This shaft takes the last gear stage of a toy-size gearmotor and carries the wheel. Datum: the case's joint plane on the shaft axis, z outboard.

It must end at z = ±18.4, both ends 5.4 across with 3.7 flats from z = ±10, the common hobby pattern. The wheel hub covers the last 8 mm, and a 1.7 x 8 tapping screw enters 6.4 into the outboard end. Bearings: a 5.56 bore from z = 8.2 to 10, and one from −9.4 to −0.55 that will be bored to suit. Another gear idles on the shaft between −1 and 5.25, also bored to suit. The driving pinion has 14 teeth, module 0.5, shift +0.2, teeth thinned by 0.08, from z = 5 to 8.05, on an axis 11.15 away. The case wall is at z = 8.2.

Loads: 0.11 N m at stall, 20 N at z = 25.5, 200 rpm, greased. Quantity: 40,000 a year.

Gear and shaft in one acetal moulding leave no joint to slip at 0.11 N m, and acetal slides well in greased plastic bearings.

Bending peaks where the flats begin: 20 N × 15.5 mm / 10.3 mm³ = 30 MPa, under half of what acetal yields at.

The axis distance comes nearest to 45 teeth in the pair, so the gear has 31. It is 2.4 wide, with a shift of −0.2 to match the pinion. Their pitch circles ask for 11.25, so the axes stand 0.1 close. That takes 0.07 of the backlash and leaves 0.09, as this gear's teeth are thinned by 0.08 too. A collar 7.65 across meets the case wall with 0.15 end play.

The mould parts at the gear's outer face, so the long journal is drafted 0.6 degrees, from 5.72 beside the gear to 5.4 at its inboard end. The bearing and idler bored to suit follow that taper. The flats are full size at z = ±10 and taper outward.

Core pins from both ends meet at z = 2 and keep the walls even. The outboard core, 1.45 at its mouth, is also the screw's pilot.

The model, in build123d:

```python
"""Output shaft."""

import math
from build123d import *

UP = (Align.CENTER, Align.CENTER, Align.MIN)
DRAFT, BORE_DRAFT = 1, 0.6
CASE_T = 18.8
CASE_WALL = 1.2
SHAFT_D, SHAFT_FLATS, SHAFT_OUT, SHAFT_CORE = 5.4, 3.7, 9, 1.9  # the ends are 5.4 by 3.7 at z = ±10, and drafted from there
SHAFT_PILOT, CORES_MEET = 1.45, 2  # the shaft's outboard core is the hub screw's pilot
END_PLAY = 0.15
SHAFT_BOSS, COLLAR_H = 7.65, 0.6
MODULE, PRESSURE_ANGLE = 0.5, 20
TOOTH = (1, 1.45, 0.16)  # addendum, dedendum and thinning for backlash, in modules
STAGES = ((9, 36, 0.5), (17, 28, 0.1), (14, 31, 0.2))  # pinion, wheel and profile shift
OUTPUT_Z = (5.4, 7.8)
CASE_INSIDE = CASE_T / 2 - CASE_WALL
SHAFT_END = CASE_T / 2 + SHAFT_OUT


def slope(length, angle=DRAFT):
    return length * math.tan(math.radians(angle))


def polar(radius, angle):
    return radius * math.cos(angle), radius * math.sin(angle)


def shaft_section(size=0):
    with BuildSketch() as section:
        Circle((SHAFT_D + size) / 2)
        Rectangle(SHAFT_FLATS + size, 2 * SHAFT_D, mode=Mode.INTERSECT)
    return section.sketch


def half_tooth(radius, teeth, module, shift, thinning):
    """Half the angle that an involute tooth takes up at that radius."""
    pressure = math.radians(PRESSURE_ANGLE)
    at = math.acos(min(module * teeth / 2 * math.cos(pressure) / radius, 1))
    return (math.pi / 2 + 2 * shift * math.tan(pressure) - thinning) / teeth + math.tan(pressure) - pressure - math.tan(at) + at


def gear_outline(teeth, module, shift, gap_at=None, form=TOOTH):
    """An involute wheel with a tooth on +X, or with a gap at the angle given."""
    pitch, (addendum, dedendum, thinning) = module * teeth / 2, form
    root, tip = pitch - module * (dedendum - shift), pitch + module * (addendum + shift)
    foot = max(pitch * math.cos(math.radians(PRESSURE_ANGLE)), root + 0.1 * module)
    flank = [(r, half_tooth(r, teeth, module, shift, thinning)) for r in (foot, (2 * foot + tip) / 3, tip)]
    step = 2 * math.pi / teeth
    start = 0 if gap_at is None else math.radians(gap_at) + step / 2
    edges = []
    for k in range(teeth):
        a = start + k * step
        rise, fall = ([Vector(polar(r, a + way * half)) for r, half in flank] for way in (-1, 1))
        gap = [fall[0], Vector(polar(root, a + flank[0][1])), Vector(polar(root, a + step - flank[0][1])), Vector(polar(foot, a + step - flank[0][1]))]
        edges += [Edge.make_three_point_arc(*rise), Edge.make_line(rise[2], fall[2]), Edge.make_three_point_arc(*fall[::-1]), *(Edge.make_line(p, q) for p, q in zip(gap, gap[1:]))]
    return Face(Wire(edges))


def journal(z):
    """Radius of the output shaft's long journal, which is drafted from the gear to the inboard end."""
    return SHAFT_D / 2 + slope(z + CASE_T / 2 + COLLAR_H, BORE_DRAFT)


(low, top), end = OUTPUT_Z, -CASE_T / 2 - COLLAR_H
flats = shaft_section()
with BuildPart() as shaft:
    for turn in (0, 180):
        extrude(flats.moved(Rot(turn, 0, 0) * Pos(0, 0, -end)), SHAFT_END + end, taper=BORE_DRAFT)
    chamfer(shaft.edges().group_by(Axis.Z)[0] + shaft.edges().group_by(Axis.Z)[-1], 0.3)
    Cylinder(SHAFT_D / 2, -end, align=UP)  # outer journal
    with Locations((0, 0, end)):
        Cone(journal(end), journal(low), low - end, align=UP)
    extrude(gear_outline(STAGES[2][1], MODULE, -STAGES[2][2], 180).moved(Pos(0, 0, low)), top - low, dir=(0, 0, 1))
    with Locations((0, 0, top)):
        Cylinder(SHAFT_BOSS / 2, CASE_INSIDE - END_PLAY - top, align=UP)  # thrust collar
    with Locations((0, 0, CORES_MEET)):  # cored from both ends
        for turn, mouth, length in ((0, SHAFT_PILOT, SHAFT_END - CORES_MEET), (180, SHAFT_CORE, SHAFT_END + CORES_MEET)):
            Cone(mouth / 2 - slope(length, BORE_DRAFT), mouth / 2, length, rotation=(turn, 0, 0), align=UP, mode=Mode.SUBTRACT)

result = shaft.part
```
